In a soldering machine the head rests loosely on a driven lug, so that it can stay behind when the tip meets the work. This rod hangs from the head through the lug, lets a spring pull the head down, and limits how far the two part.

Heights are from the lug's top, where the head rests:
- Head above: socket 6.1 across, 6 deep. An M4 screw from above reaches down to the socket's mouth.
- Lug: 8 thick, hole 6.6.
- Head and lug may part by 40 mm, then must stop.
- Spring under the lug: 9.0 inside, 55.3 long when fitted, 1.4 to 5.3 N. It rests below on a 0.7 mm retaining clip for a 6 mm groove.
- In the lowest position the machine's deck is 86 below the datum.
- The stop may take 75 N. Flux fume; 300 a year.

The rod slides in the open near the soldering point, so it is turned from 303 stainless, which resists the fume without plating.

Two diameters do most of the work. The upper 53.7 mm are 6 mm thick: 6 in the head's socket, 8 through the lug and 39.7 for the float. Below that a 45° cone, 1 mm high, widens the rod to 8 mm. It starts 32.3 mm above the lower end, and 0.3 mm further down it is as wide as the lug's 6.6 mm hole, so the two meet after exactly 40 mm. The hole's edge is 20.7 mm round, so 75 N presses the cone on it with 5.1 N per mm; the aluminium lug yields at about 275 N/mm², so a land 0.02 mm wide carries that. The 8 mm part also guides the lowest 14.6 mm of the fitted spring, with 0.5 mm to spare all round. Above the cone the spring has 1.5 mm to spare round the neck, so a bowed coil could catch on a square step, 1 mm wide, as the head floats. A coil that lies against the neck would land inside a small chamfer, so the cone takes up the whole step.

The groove for the clip is 6 mm across and 0.8 wide, and lies 16 mm above the lower end, where it gives the spring its fitted length. The rod is 86 mm long and ends 80 mm below the lug's top, 6 mm clear of the deck. An M4 thread in the upper end, 8 deep, takes the head's screw.

CAD program (FreeCAD, mm):

```python
"""Float rod. The spring pushes it down by its clip, and the head with it. Its shoulder ends the float when the head is lifted by hand.

z = 0 is the rod's lower end, 80 below the lug's top. LUG_TOP, ROD_Z and CLIP_Z are heights above the bench, with the lift at rest."""

import math
import FreeCAD as App
import Part
from FreeCAD import Vector

LIFT_DOWN = 40
FLOAT = LIFT_DOWN  # whatever lies under the tip, the head floats to the end of the stroke
LUG_T = 8
LUG_TOP = 159
ROD_Z = 79
ROD_D = 8
ROD_NECK_D = 6
ROD_SOCKET = 6
CLIP_Z = 95
CLIP_T = 0.7
PITCH = {3: 0.5, 4: 0.7, 5: 0.8, 6: 1}
DRILL_POINT, LEAD_IN = 118, 0.5


def tapped_hole(size, top, depth):
    """A blind tapped hole that goes down from top. depth is that of the thread."""
    r = (size - PITCH[size]) / 2
    drilled = depth + 3 * PITCH[size]
    point = r / math.tan(math.radians(DRILL_POINT / 2))
    return [
        Part.makeCylinder(r, drilled, Vector(0, 0, top - drilled)),
        Part.makeCone(0, r, point, Vector(0, 0, top - drilled - point)),
        Part.makeCylinder(size / 2, depth, Vector(0, 0, top - depth)),
    ]


ROD_L, ROD_SHOULDER = LUG_TOP + ROD_SOCKET - ROD_Z, LUG_TOP - LUG_T - FLOAT - ROD_Z
LUG_BORE = ROD_NECK_D + 0.6
# The shoulder is a 45 degree cone, so that no coil of the spring catches on it. It meets the edge of the lug's hole at ROD_SHOULDER.
ROD_CONE = [(ROD_D, ROD_SHOULDER - (ROD_D - LUG_BORE) / 2), (ROD_NECK_D, ROD_SHOULDER + (LUG_BORE - ROD_NECK_D) / 2)]
CLIP_GROOVE = (6, CLIP_Z - ROD_Z, CLIP_T + 0.1)  # DIN 6799: diameter, start, width

d, start, width = CLIP_GROOVE
(d1, z1), (d2, z2) = ROD_CONE
lead_in = Part.makeCone(ROD_D / 2 - LEAD_IN, ROD_D / 2, LEAD_IN)
rod = lead_in.multiFuse([
    Part.makeCylinder(ROD_D / 2, start - LEAD_IN, Vector(0, 0, LEAD_IN)),
    Part.makeCylinder(d / 2, width, Vector(0, 0, start)),
    Part.makeCylinder(ROD_D / 2, z1 - start - width, Vector(0, 0, start + width)),
    Part.makeCone(d1 / 2, d2 / 2, z2 - z1, Vector(0, 0, z1)),
    Part.makeCylinder(ROD_NECK_D / 2, ROD_L - z2, Vector(0, 0, z2)),
]).removeSplitter()

for tool in tapped_hole(4, ROD_L, 8):
    rod = rod.cut(tool)

result = rod.removeSplitter()
Part.show(result)
```
